This is the rear half of the control head on a truck's tiller, with two hand loops. Datum: the head's lower end on the arm's axis; x across, y up, z rearward from the joint with the front half.

The arm, 63.5 x 50.8 mm, reaches up to y = 137. M5 nuts stand on it at z = 26, x = 0, y = 34 and 112. In each loop a 19 mm steel tube runs through (24, 16), (171, 82), (177, 181) and (106, 198), bent to 44 mm radius, and takes the hand's 200 N. The front half has 2.9 mm bores at (±94, 200) and (±145, 97).

An 8 mm throttle shaft crosses at y = 200. Its housing (x 11 to 28, y 156 to 212) rests at z = 29; thumb levers need x = ±43 to ±78 free. A switch with a 16 mm neck sits in the top face, y = 222, where a button also lands. 400 a year.

Loops, housing and screw seats in one hand-friendly part call for a moulding. I use PA6 with 30% glass, parted at the joint plane, with 3 mm walls and 2° of draft on the housing.

The housing is 76 x 222 mm and 32 mm deep, which puts its inner floor at z = 29 against the throttle housing. Each loop is a half-round of 27 mm diameter. Four small beads in it close on the steel tube, so the tube carries the pull and the shell only wraps it. A 2.5 mm web fills the lower part of the loop. A half-round post ties the loop's free end to that web, since it must stop short of the thumb levers.

Two pads reach in to z = 26 and bear on the arm's nuts, so tightening does not bend the wall. The four joint screws pass 3.8 mm holes at the bottom of 7 mm recesses. Half-openings at the joint take the arm, shaft and switch neck.

The part in build123d (millimetres):

```python
"""Rear shell."""

import functools
import math
from build123d import *

tan = lambda degrees: math.tan(math.radians(degrees))
X, Y, Z = Vector(1, 0, 0), Vector(0, 1, 0), Vector(0, 0, 1)
SIDES = (-1, 1)
CLEAR = {3: 3.4, 4: 4.5, 5: 5.5, 6: 6.6, 8: 9, 10: 11}  # ISO 273 medium
RIVET_NUT_HEAD = 0.6
TILLER_W = 63.5
TILLER_D = 50.8
HEAD_W = 76
HEAD_H = 222
HEAD_DEPTH = 32
HEAD_WALL = 3
HEAD_EDGE = 7
MOULD_DRAFT = 2
THROTTLE_UP = 200
WING_X = 43
GRIP_D, GRIP_BEND, GRIP_PATH = 27, 44, [(80, THROTTLE_UP), (100, THROTTLE_UP), (177, 181), (171, 82), (24, 16)]
GRIP_POST_X, GRIP_POST_D = 88, 11
on_grip = lambda leg, share: Vector(GRIP_PATH[leg]) + (Vector(GRIP_PATH[leg + 1]) - Vector(GRIP_PATH[leg])) * share
along_grip = lambda leg: (on_grip(leg, 1) - on_grip(leg, 0)).normalized()
CORE_D = 19.05
CORE_BEADS = ((1, 0.3), (2, 0.55), (3, 0.3), (3, 0.7))  # leg of the grip, share of its length
END_SCREWS, WEB_SCREWS = ([(s * x, up) for s in SIDES] for x, up in ((94, THROTTLE_UP), (145, 97)))
GRIP_SCREWS = END_SCREWS + WEB_SCREWS
HEAD_SCREW_UPS = (34, 112)


def at(point, way=Z, x_dir=None):
    """A place whose z axis points along way."""
    return Plane(point, x_dir=x_dir, z_dir=way).location


def rod(point, way, d, length, mode=Mode.ADD):
    with Locations(at(point, way)):
        Cylinder(d / 2, length, align=(Align.CENTER, Align.CENTER, Align.MIN), mode=mode)


def hole(point, way, d, depth):
    rod(point, way, d, depth, Mode.SUBTRACT)


def block(xs, ys, zs, mode=Mode.ADD, r=0):
    with BuildPart(mode=Mode.PRIVATE) as lump:
        with Locations((sum(xs) / 2, sum(ys) / 2, sum(zs) / 2)):
            Box(*(abs(b - a) for a, b in (xs, ys, zs)))
        if r:
            fillet(lump.edges().filter_by(Axis.Z), r)
    add(lump.part, mode=mode)


def outline(points, r=0):
    """A polygon whose corners are rounded by r, or by a third number of their own."""
    with BuildSketch(mode=Mode.PRIVATE) as flat:
        with BuildLine():
            Polyline([p[:2] for p in points], close=True)
        make_face()
        for p in points:
            if radius := p[2] if len(p) > 2 else r:
                fillet(flat.vertices().sort_by_distance((*p[:2], 0))[0], radius)
    face = flat.face()
    return face if face.normal_at().Z > 0 else -face


def pare(point, normal, inset=0):
    """Takes off what lies beyond a plane."""
    split(bisect_by=Plane(point, z_dir=normal).offset(-inset), keep=Keep.BOTTOM)


@functools.cache
def head_body(inset, below=0):
    """Half of the tiller's head as one solid, inset from its outer face: y points up from its lower end, and z out from the parting."""
    with BuildPart() as housing:
        with BuildSketch(Plane.XY.offset(-below)):
            grow = below * tan(MOULD_DRAFT) - inset
            with Locations((0, HEAD_H / 2)):
                RectangleRounded(HEAD_W + 2 * grow, HEAD_H + 2 * grow, 11 + grow)
        extrude(amount=HEAD_DEPTH - inset + below, taper=MOULD_DRAFT)
        fillet(housing.edges().group_by(Axis.Z)[-1], HEAD_EDGE - inset)
    with BuildPart() as grip:
        with BuildLine() as path:
            FilletPolyline((GRIP_PATH[0][0] + inset, GRIP_PATH[0][1]), *GRIP_PATH[1:], radius=GRIP_BEND)
        with BuildSketch(Plane(path.line @ 0, x_dir=Y, z_dir=X)):
            Circle(GRIP_D / 2 - inset)
        sweep()
        pare((0, 0, -below), -Z)
    with BuildPart() as head:
        add(housing.part)
        add(grip.part)
        add(mirror(grip.part, Plane.YZ, mode=Mode.PRIVATE))
    return head.part


def head_openings(below=0):
    """What passes between the two shells: the arm, the throttle's shaft and the belly switch."""
    with BuildPart() as ways:
        block((-TILLER_W / 2 - 0.3, TILLER_W / 2 + 0.3), (-1, 10), (-below, TILLER_D / 2 + 0.3))
        rod((-WING_X, THROTTLE_UP, 0), X, 8.3, 2 * WING_X)
        rod((0, HEAD_H - 6, 0), Y, 16.2, 7)
    return ways.part


@functools.cache
def head_shell():
    with BuildPart() as shell:
        add(head_body(0))
        for s in SIDES:  # webs in the loops, and the posts that carry the loops' ends
            extrude(outline([(s * 34, 22), (s * 150, 76), (s * 168, 100), (s * 34, 128)]), 2.5)
            with BuildSketch(Plane((s * GRIP_POST_X, THROTTLE_UP, 0), x_dir=X, z_dir=-Y)):
                Circle(GRIP_POST_D / 2)
                Rectangle(GRIP_POST_D, GRIP_POST_D, align=(Align.CENTER, Align.MAX), mode=Mode.SUBTRACT)
            extrude(amount=THROTTLE_UP - 100)
        add(head_body(HEAD_WALL, 1), mode=Mode.SUBTRACT)
        for points, radii in ((END_SCREWS, (4.6, 5)), (WEB_SCREWS, (5.6, 5.3))):
            with Locations(*points):
                Cone(*radii, GRIP_D / 2 - 1.6, align=(Align.CENTER, Align.CENTER, Align.MIN))
        with BuildPart(mode=Mode.PRIVATE) as beads:  # they close on the steel core
            with Locations(*[at(on_grip(leg, share), along_grip(leg), Z) for leg, share in CORE_BEADS]):
                Torus(CORE_D / 2 + 1.65, 1.6)
            pare((0, 0, 0), -Z)
        add([beads.part, mirror(beads.part, Plane.YZ, mode=Mode.PRIVATE)])
        for up in HEAD_SCREW_UPS:  # pads that bear on the arm's rivet nuts
            with Locations((0, up, seat := TILLER_D / 2 + RIVET_NUT_HEAD)):
                Cone(5.4, 5.6, HEAD_DEPTH - 1 - seat, align=(Align.CENTER, Align.CENTER, Align.MIN))
            hole((0, up, 0), Z, CLEAR[5], HEAD_DEPTH)
        add(head_openings(1), mode=Mode.SUBTRACT)
    return shell.part


with BuildPart() as shell:
    add(head_shell())
    for point in GRIP_SCREWS:
        hole((*point, 0), Z, 3.8, 4)
        with Locations((*point, 3.5)):
            Cone(3.5, 3.8, 11, align=(Align.CENTER, Align.CENTER, Align.MIN), mode=Mode.SUBTRACT)

result = shell.part
```
